We need a bearer for the equipment deck of a small field rover, 15 a year. It runs fore and aft between two level rails, or at one side two posts, of 40 x 40 mm aluminium tube, alloy 6063, whose facing sides are 520 mm apart. Its top must be flush with theirs, because a 3 mm deck sheet lies across all of them. The deck has one hole for an M5 screw over the bearer's midpoint. The screw goes in from above, and nobody can reach a nut.

The worst-placed bearer carries 220 N near its middle, from a generator and instruments. Count on three times that over ruts. The rover works in wet grass and is hosed down.

The job is a short beam with a flush top and a thread that can be fitted from one side. I use 6063-T6 box section, 40 x 40 x 2 mm, sawn square to 520 mm. It welds straight to the rails or posts, and the equal height makes the tops flush without packing.

At 660 N in the middle the moment is 660 x 520 / 4 = 86 Nm. With the screw hole taken out of the top wall, that gives about 26 MPa, which is low even for aluminium softened by welding.

A 2 mm wall is too thin to tap for M5. The hole at mid-length is therefore 7 mm with a shallow countersink, for a blind rivet nut that sits flush under the deck. The tube is powder coated with the frame, with the nut's hole plugged so that it keeps its size.

CAD program (CadQuery, mm):

```python
"""Stringer."""

import cadquery as cq

TUBE = (40, 40, 2)  # w, h, wall
RIVET_NUT = {5: (7, 8.4, 12), 8: (11, 12.4, 18)}  # body, countersunk head, length
CABINET_FRONT = 560
CABINET_REAR = 1160
CABINET_D = CABINET_REAR - CABINET_FRONT

STRINGER_SCREW = [(0, 0)]


def seats(part, spots, size):
    """Countersunk holes for rivet nuts."""
    body, head, _ = RIVET_NUT[size]
    return (
        part.faces(">Z")
        .workplane(origin=(0, 0, 0))
        .pushPoints(spots)
        .cskHole(body, head, 90, depth=5)
    )


def tube(section, plane, start, end):
    """A length of box section along the plane's normal."""
    w, h, wall = section
    return (
        cq.Workplane(plane)
        .workplane(offset=start)
        .rect(w, h)
        .rect(w - 2 * wall, h - 2 * wall)
        .extrude(end - start)
    )


STRINGER_L = CABINET_D - 2 * TUBE[0]

stringer = tube(TUBE, "XZ", -STRINGER_L / 2, STRINGER_L / 2)
stringer = seats(stringer, STRINGER_SCREW, 5)

result = stringer
```
